Design the plate that closes the rear of a robot joint's drive, over its circuit board. It goes on after the cables are plugged in, and holds down a rubber cable grip.

Datum: joint axis, on the board's top.
- Three spacers, 5 mm high with M2 threads, at radius 26 and angles 90°, 225° and 330°.
- Grip: x −5.7 to 5.7, y 7.6 to 10.6; it stands 5.6 free and must be pressed to 5.
- Two connectors with plugs, 10.3 high: one at x 8 to 28, y ±7.9; one at x −26.4 to −10.6, y −12.9 to 7, whose wires need a further 9 mm in y.
- Brake magnet, 10 mm round and 7.4 high, at radius 20, 55°.
- Power transistors lie along 250°, 270° and 290° and need air.
- Board: 59 mm round. Little height is free above the plate, so nothing may stand up from it.

Needed: 3,000 a year.

The plate's underside must lie at 5 mm, while plugs and magnet stand taller, so they need openings. All of these run out to the edge, and the plate can drop on after plugging.

It is a flat disc of 5052 aluminium, 59 mm across like the board, laser-cut from 2.28 mm sheet. Cutting handles the odd outline without a tool. The first connector gets a notch 16.9 wide from x = 7.2, the second one 29.7 long that includes its wires' bend. The magnet's slot is 10.6 wide. Between the notches a bridge of 17 mm remains, and the grip is pressed at its upper end, on full sheet.

The three M2 holes are countersunk, so no heads stand up. The cone is 1.04 deep and leaves 1.2 mm beneath. Six vents of 3 mm lie over the transistors at radii 16 and 22.

The model, in CadQuery:

```python
"""Main end plate."""

import math
import cadquery as cq


def sin(angle):
    return math.sin(math.radians(angle))


def cos(angle):
    return math.cos(math.radians(angle))


def polar(radius, angle):
    return radius * cos(angle), radius * sin(angle)


CLEARANCE = {2: 2.4, 2.5: 2.9, 3: 3.4, 4: 4.5, 5: 5.5, 6: 6.6}
COUNTERSINK = 2.24  # times the thread's diameter
SHEET = 2.28

# Micro-Fit+ sockets and plugs
PITCH = 3
COLUMNS = 4
DEPTH = 9.9  # of the socket
FLANK = 6.65  # how much wider than its outer contacts the socket is
GRIP = 7.7  # how far the plug then stands out
PIN_TAIL = 2.3

PIN_R = 20  # the brake pin, from the axis
BRAKE_ANGLE = 55  # where the pin stands
PILLAR_R = 26
PILLAR_ANGLES = (90, 225, 330)
PLATE_D = 59
SOCKETS = ((20.2, 0), (-18.5, -0.7))  # x and y of the mouths of the outward and the inward socket

PILLAR_SCREW = 2
LEAD_ANGLES = (250, 270, 290)
SOLENOID_D = 10
VENT_D = 3


def pillars():
    return [polar(PILLAR_R, angle) for angle in PILLAR_ANGLES]


def solenoid_notch():
    width = SOLENOID_D + 0.6
    return (
        cq.Workplane("XY")
        .center(PIN_R + SOLENOID_D, 0)
        .slot2D(2 * SOLENOID_D + width, width)
        .extrude(SHEET)
        .rotate((0, 0, 0), (0, 0, 1), BRAKE_ANGLE)
    )


def plate_vents():
    """Over the three half bridges."""
    return [polar(radius, angle) for radius in range(16, int(PLATE_D / 2) - 3, 6) for angle in LEAD_ANGLES]


def make_end_plate():
    """It goes on after the harness's plugs, and presses the grips on the harness. The tall sockets stand in its two notches.
    z = 0 is its underside, 5 above the board's top."""
    (outward, _), (x, y) = SOCKETS
    behind = DEPTH + PIN_TAIL + 0.8
    width = (COLUMNS - 1) * PITCH + FLANK + 1.2

    outward_notch = (
        cq.Workplane("XY")
        .box(PLATE_D, width, SHEET, centered=(False, True, False))
        .edges("|Z").fillet(1)
        .translate((outward - behind, 0, 0))
    )
    inward_notch = (
        cq.Workplane("XY")
        .box(PLATE_D, behind + GRIP + 9, SHEET, centered=False)
        .edges("|Z").fillet(1)
        .translate((x + width / 2 - PLATE_D, y - behind, 0))
    )

    return (
        cq.Workplane("XY")
        .circle(PLATE_D / 2)
        .extrude(SHEET)
        .cut(solenoid_notch())
        .cut(outward_notch)
        .cut(inward_notch)
        .faces(">Z").workplane(origin=(0, 0, SHEET))
        .pushPoints(plate_vents())
        .hole(VENT_D)
        .faces(">Z").workplane(origin=(0, 0, SHEET))
        .pushPoints(pillars())
        .cskHole(CLEARANCE[PILLAR_SCREW], COUNTERSINK * PILLAR_SCREW, 90)
    )


result = make_end_plate()
```
